A radio receiver's antenna wire, 0.8 mm thick and limp, has to be held straight in the open air above a small quadcopter. Each craft has two, so 600 pieces a year. The piece stands in a plastic socket with a 3.4 mm bore, 6.5 mm deep, and is glued there; the wire enters through the socket's floor and ends 91 mm above it. The piece must cover the wire's end, let 2.4 GHz pass, stand sunlight and be easy for the pilot to see.

Only an insulator lets the antenna work, and sunlight rules out plastics that turn brittle outdoors. I use white ASA tube, bought by length and sawn square, so the only operation is one cut.

The outside is 3.2 mm, which leaves 0.1 mm all round in the socket for glue. A 0.6 mm wall gives a 2 mm bore, wide enough to feed a limp 0.8 mm wire through by hand. At 95 mm the tube covers the wire's end by 4 mm, so the tip isn't bent or pulled when the craft rolls over.

CAD program (FreeCAD, mm):

```python
"""Antenna tube."""

import FreeCAD as App
import Part
from FreeCAD import Vector

TUBE_D = 3.2
TUBE_WALL = 0.6
TUBE_L = 95

tube = Part.makeCylinder(TUBE_D / 2, TUBE_L)
bore = Part.makeCylinder(TUBE_D / 2 - TUBE_WALL, TUBE_L + 2, Vector(0, 0, -1))

result = tube.cut(bore)
Part.show(result)
```
